The top of a small air cylinder has to hold a closing spring and stop the piston after exactly 0.3 mm, although the stacked parts scatter by 0.24 mm. Measured from the cylinder's end face, the bore is 18 mm, the piston's 8 mm hub stands 3 mm below when shut, and the spring, 12 mm outside and 9 inside, rests 5.8 mm below and must be 10.4 mm long to give 55 N. Four M3 screws at x ±10, y ±7.5 hold the part, a wall lies 6.5 mm above, pilot air pushes the piston with up to 113 N, air above the piston must escape, and 3,200 are made yearly.

A fixed stop can't hold 0.3 mm when the parts vary by 0.24, so the stop is a screw set after assembly. The cap carries it in a 6 mm boss inside the spring, where it costs no height. The M3 thread runs 8.1 mm through boss and roof.

It is moulded in PPS-GF40, which is stiff enough for 113 N and cheap at 3,200 a year. The thread is tapped afterwards, which keeps an unscrewing core out of the mould.

The spring's seat lies 4.6 mm above the end face, giving the spring its 10.4 mm. A 1.5 mm roof ends at 6.1 mm, 0.4 under the wall.

A spigot 2 mm deep and 17.8 mm across centres the cap in the bore and stays 0.7 mm clear of the open piston. The flange is 2.5 mm thick, with a lobe for each screw. A 1.5 mm hole beside the boss lets air out.

The model, in build123d:

```python
"""Valve cap. Moulded spring seat. The boss inside the spring takes the screw that stops the piston, and so sets the lift.
The cylinder's end face lies at z = 18 (CAP_Z), and the roof above it"""

import math
from typing import NamedTuple
from build123d import *

PITCH = {1.6: 0.35, 2: 0.4, 3: 0.5, 4: 0.7, 5: 0.8, 8: 1}
DRILL_POINT = 140
CLEAR_M3 = 3.4
DRAFT = 0.6  # of the mouldings
LEAN = math.tan(math.radians(DRAFT))
VALVE_SCREW_X, VALVE_SCREW_Y = 10, 7.5
CYLINDER_D = 18
CYLINDER_WALL = 2.2
CYLINDER_PLAY = 0.1  # a side, of the spigot in the bore
LOBE_D, LOBE_ROOT, HOLLOW_ROOT, RIB_ROOT = 7.6, 1.2, 0.8, 0.5
CAP_Z, CAP_TOP, CAP_WALL, SEAT_WALL, CAP_VENT = 18, 24.1, 2.5, 1.7, 1.5
CAP_SPIGOT = 2
CAP_BOSS_D = 6
CAP_VENT_X = 4.5
SPRING_SEAT, SPRING_Z, SPRING_LENGTH = 12.5, 12.2, 10.4
VALVE_SCREWS = [(x, y) for x in (-VALVE_SCREW_X, VALVE_SCREW_X) for y in (-VALVE_SCREW_Y, VALVE_SCREW_Y)]
VALVE_DIAGONAL = 2 * math.hypot(VALVE_SCREW_X, VALVE_SCREW_Y)
LOBE_ANGLE = math.degrees(math.atan2(VALVE_SCREW_Y, VALVE_SCREW_X))
UP = (0, 0, 1)
DOWN = (0, 0, -1)
REAR = (1, 0, 0)
ON_BASE = (Align.CENTER, Align.CENTER, Align.MIN)


def place(at, way, across=None):
    """The place of a piece whose z points along way, and its x along across."""
    return Location(Plane(origin=at, x_dir=across or (UP if abs(way[0]) > 0.5 else REAR), z_dir=way))


def half_section(*corners):
    """The sketch of a turned shape, as (radius, z) corners."""
    with BuildSketch(Plane.XZ) as sketch:
        Polygon(*corners, align=None)
    return sketch.sketch


def drill(points, way, d, depth):
    with Locations(*(place(at, way) for at in points)):
        Cylinder(d / 2, depth, align=ON_BASE, mode=Mode.SUBTRACT)


class Drilling(NamedTuple):
    """A row of a hole table: drilled d to depth, then tapped, reamed or counterbored to size over length, and countersunk to mouth."""
    name: str
    points: list
    way: tuple
    d: float
    depth: float
    through: bool = False
    then: str = ""
    size: float = 0
    length: float = 0
    mouth: float = 0
    point: float = DRILL_POINT


def tapped(name, points, way, size, length, depth=0, through=False, **more):
    """A blind thread's core runs three pitches further, if no depth is given."""
    return Drilling(name, points, way, size - PITCH[size], depth or length + (0 if through else 3 * PITCH[size]),
                    through, "tap", size, length, **more)


def cut_holes(table):
    for row in table:
        r, wide = row.d / 2, (row.size or row.d) / 2
        tip = 0 if row.through else r / math.tan(math.radians(row.point / 2))
        mouth = [(row.mouth / 2, 0), (wide, row.mouth / 2 - wide)] if row.mouth else [(wide, 0)]
        wall = [(wide, row.length), (r, row.length), (r, row.depth)] if 0 < row.length < row.depth else [(wide, row.depth)]
        with BuildPart(mode=Mode.PRIVATE) as hole:
            revolve(half_section((0, 0), *mouth, *wall, (0, row.depth + tip)), Axis.Z)
        with Locations(*(place(at, row.way) for at in row.points)):
            add(hole.part, mode=Mode.SUBTRACT)


def lobed_outline(z):
    """The outline of a valve's housing and cap: the cylinder's wall, with a lobe for each screw."""
    with BuildSketch(Plane.XY.offset(z)) as sketch:
        Circle(CYLINDER_D / 2 + CYLINDER_WALL)
        for turn in (LOBE_ANGLE, -LOBE_ANGLE):
            SlotCenterToCenter(VALVE_DIAGONAL, LOBE_D, rotation=turn)
        fillet(sketch.vertices().sort_by_distance((0, 0, 0))[:8], LOBE_ROOT)
    return sketch.sketch


LIFT_THREAD = tapped("lift screw", [(0, 0, CAP_TOP)], DOWN, 3, CAP_TOP - CAP_Z + CAP_SPIGOT, through=True)

foot, seat, spigot, boss = CAP_Z - CAP_SPIGOT, SPRING_Z + SPRING_LENGTH, CYLINDER_D / 2 - CYLINDER_PLAY, CAP_BOSS_D / 2
with BuildPart() as part:
    extrude(lobed_outline(CAP_Z), CAP_WALL, taper=DRAFT)
    with BuildSketch(Plane.XY.offset(CAP_Z)):
        Circle(SPRING_SEAT / 2 + SEAT_WALL)
    extrude(amount=CAP_TOP - CAP_Z, taper=DRAFT)
    fillet([*part.edges(Select.NEW), *part.edges().group_by(Axis.Z)[-1]], HOLLOW_ROOT)
    revolve(half_section((0, foot), (spigot - LEAN * CAP_SPIGOT, foot), (spigot, CAP_Z), (0, CAP_Z)), Axis.Z)
    with BuildSketch(Plane.XZ) as pocket:
        Polygon((boss, foot), (SPRING_SEAT / 2, foot), (SPRING_SEAT / 2 - LEAN * (seat - foot), seat),
                (boss + LEAN * (seat - foot), seat), align=None)
        fillet(pocket.vertices().sort_by_distance((boss, seat, 0))[0], RIB_ROOT)
    revolve(axis=Axis.Z, mode=Mode.SUBTRACT)
    cut_holes([LIFT_THREAD])
    drill([(CAP_VENT_X, 0, seat)], UP, CAP_VENT, CAP_TOP - seat)
    drill([(x, y, CAP_Z) for x, y in VALVE_SCREWS], UP, CLEAR_M3, CAP_WALL)

result = part.part
```
